Inside the hollow foot of a robot arm, a bundle of wires runs from a socket in the wall to the turning joint above. The bundle twists as the arm swings, and its solder joints must not feel it. This part holds the bundle.

- Datum: the foot's axis, with the socket in direction x.
- The foot has a ledge facing upward, from radius 74 to 85 mm, with two M3 threads at radius 79 mm, 13° to each side of x.
- The bundle is 7 mm thick, runs radially, and is held by a cable tie at radius 52 mm.
- Pull from the wires: up to 20 N in any direction.
- A fitter must get the part in and out from above.
- One per arm, 400 a year.

A flat T is enough: the bundle can be tied at the ledge's own height, so nothing has to be bent. It is laser cut from 2 mm DC01, tumbled and zinc plated.

The foot of the T is 13 × 44 mm and lies on the ledge with two M3 screws. A tongue 6 mm wide runs inward to the tie's place. Its end widens to 11 mm, so a tie pulled inward can't slip off.

An upward pull of 20 N acts 16.5 mm from the tongue's root: 20 × 16.5 / (6 × 2² / 6) = 83 MPa, which mild steel carries. The rounded corners of the wide part stay inside the ledge's 85 mm wall.

CAD program (build123d, mm):

```python
"""Wire bracket."""

from collections import namedtuple
from math import cos, radians, sin
from build123d import *

CLEAR = {2: 2.4, 2.5: 2.9, 3: 3.4, 4: 4.5, 5: 5.5, 6: 6.6, 8: 9, 10: 11, 12: 13.5}
FOOT_BORE = 74
TIE_R = 52
TIE_T = 2
DOWN = (Align.CENTER, Align.CENTER, Align.MAX)
Bore = namedtuple("Bore", "place d depth kind sink pitch", defaults=("drill", 0, 0))


def polar(r, angle):
    return r * cos(radians(angle)), r * sin(radians(angle))


def circle_of(r, angles, z=0, turn=Location()):
    return [Pos(*polar(r, a), z) * turn for a in angles]


def bores(places, *sizes, **more):
    return [Bore(place, *sizes, **more) for place in places]


def drill(holes):
    """Cuts these holes into the part that is being built."""
    for d, depth, sink in dict.fromkeys((h.d, h.depth, h.sink) for h in holes):
        with Locations(*[h.place * Pos(0, 0, 0.5 * bool(sink)) for h in holes if (h.d, h.depth, h.sink) == (d, depth, sink)]):
            Cylinder(d / 2, depth + 0.5 * bool(sink), align=DOWN, mode=Mode.SUBTRACT)
            if sink:
                Cone(d / 2 - 0.5, sink / 2 + 0.5, (sink - d) / 2 + 1, align=DOWN, mode=Mode.SUBTRACT)


def bracket_screws(z):
    return circle_of(FOOT_BORE + 5, (-13, 13), z)


with BuildPart() as bracket:
    with BuildSketch():
        with Locations((FOOT_BORE + 1, 0)):
            RectangleRounded(13, 44, 3)
        with Locations((TIE_R + 8, 0)):
            Rectangle(28, 6)
        with Locations((TIE_R - 6, 0)):
            RectangleRounded(5, 11, 2)
    extrude(amount=TIE_T)
    drill(bores(bracket_screws(TIE_T), CLEAR[3], TIE_T))

result = bracket.part
```
